Where a servo motor's encoder lead leaves the motor, a small hood turns it from level to straight down and keeps water out, at up to about 115 °C. It takes a cable gland with an M10 x 1 thread 4 mm long and a 12.2 mm collar, pointing forward, and sits on a flat metal seat 23.5 mm wide and 14.5 mm long over a 1 mm rubber gasket, held by two M2 screws 18.6 mm apart and 6.5 mm behind the gland's face. Four 0.8 mm cores go down through a mouth in the seat of about 9.5 x 7 mm, centred 7.7 mm behind that face and 1.4 mm to one side; the hood may rise 18 mm above the seat, the cable's pull is only that of handling, and 30,000 are made a year.

Glass-filled PA6 stands 115 °C and takes a tapped thread, and moulding gives the hollow shape directly. A side core forms the gland's hole, 8.4 to 8.6 mm across, which is then drilled out to 9 mm and tapped M10 x 1.

The gland's axis is 6.3 mm above the base. Its collar has a radius of 6.1 mm, so it clears the metal seat by 1 mm, and the hood stays 12.6 mm high. An arched neck leaves about 1.1 mm of wall round the thread.

Behind the thread the hood is open below, 11 x 7 mm, so the cores can turn down. Its base is 23 x 13.4 mm and 1.8 mm thick.

Plastic tightened on soft rubber would never find a firm stop. So a collar round each screw reaches 0.8 mm below the base and lands on the metal. The gasket is then squeezed from 1 to 0.8 mm, and no further until the collars give. Each ends in a ring of only 4.6 mm², which at about 100 MPa crushes under some 460 N, and sooner when hot. An M2 screw can pull more than that, so the screws are driven with a torque limit.

The model, in FreeCAD:

```python
"""Encoder hood. Its z = 0 is the underside of its base, 0.8 mm above the metal seat; y = 0 is the gland's face, and y points forward."""

import math

import FreeCAD as App
import Part
from FreeCAD import Vector

ENCODER_HOOD = (14.6, 13, 12.6, 23, 13.4, 9.3, -6.5, 6.3)
HOOD_WALL = 1.8
HOOD_NECK = 2.4
GLAND_D = 10
GLAND_THREAD = 4
M2_CLEAR = 2.3
GASKET_T = 0.8
HOOD_COLLAR = 3.4


def oblong(x0, x1, y0, y1, radius, z=0):
    """A wire round a rectangle with rounded corners."""
    r = radius
    corners = [
        Part.ArcOfCircle(Part.Circle(Vector(x, y, z), Vector(0, 0, 1), r), math.radians(a), math.radians(a + 90))
        for x, y, a in ((x1 - r, y1 - r, 0), (x0 + r, y1 - r, 90), (x0 + r, y0 + r, 180), (x1 - r, y0 + r, 270))
    ]
    edges = []
    for a, b in zip(corners, corners[1:] + corners[:1]):
        edges += [a.toShape(), Part.LineSegment(a.EndPoint, b.StartPoint).toShape()]
    return Part.Wire(edges)


def tapered(x0, x1, y0, y1, radius, height, taper=1):
    """A rounded block whose sides lean in by taper degrees."""
    d = height * math.tan(math.radians(taper))
    bottom = oblong(x0, x1, y0, y1, radius)
    top = oblong(x0 + d, x1 - d, y0 + d, y1 - d, radius - d, height)
    return Part.makeLoft([bottom, top], True, True)


def hood_base(hood):
    wire = oblong(-hood[3] / 2, hood[3] / 2, -hood[4], 0, 1.5)
    return Part.Face(wire).extrude(Vector(0, 0, HOOD_WALL))


def hood_room(hood):
    width, length, height = hood[:3]
    return tapered(HOOD_WALL - width / 2, width / 2 - HOOD_WALL, HOOD_WALL - length, -GLAND_THREAD - 0.2, 1,
                   height - HOOD_WALL + 0.4)


def hood_core(hood):
    """The gland's hole as moulded."""
    return Part.makeCone(4.3, 4.2, GLAND_THREAD + 0.8, Vector(0, 0, hood[7]), Vector(0, -1, 0))


def hood_moulding(hood):
    width, length, height, _, _, span, screw_y, gland = hood
    neck = min(height - gland - 0.15, 6.3)

    body = tapered(-width / 2, width / 2, -length, -HOOD_NECK, 1.5, height)
    body = body.makeFillet(1, [e for e in body.Edges if e.CenterOfMass.z > height - 0.01])

    left, right = Vector(-neck, 0, gland), Vector(neck, 0, gland)
    sides = Part.makePolygon([left, Vector(-neck - 0.12, 0, 0), Vector(neck + 0.12, 0, 0), right])
    arch = Part.Arc(right, Vector(0, 0, gland + neck), left).toShape()
    boss = Part.Face(Part.Wire(sides.Edges + [arch])).extrude(Vector(0, -GLAND_THREAD, 0))

    part = body.fuse(boss).fuse(hood_base(hood)).removeSplitter()
    part = part.cut(hood_room(hood)).cut(hood_core(hood))
    for x in (-span, span):
        foot = Vector(x, screw_y, -GASKET_T)
        collar = Part.makeCone(HOOD_COLLAR / 2 - 0.03, HOOD_COLLAR / 2, GASKET_T, foot)  # bears on the metal, and sets the gasket's squeeze
        part = part.fuse(collar)
        part = part.cut(Part.makeCylinder(M2_CLEAR / 2, height + 2, foot - Vector(0, 0, 1)))
    return part.removeSplitter()


hood = ENCODER_HOOD

gland_hole = Part.makeCylinder(GLAND_D / 2, GLAND_THREAD + 2, Vector(0, 0, hood[7]), Vector(0, -1, 0))  # M10 x 1, for the gland

result = hood_moulding(hood).cut(gland_hole).removeSplitter()
Part.show(result)
```
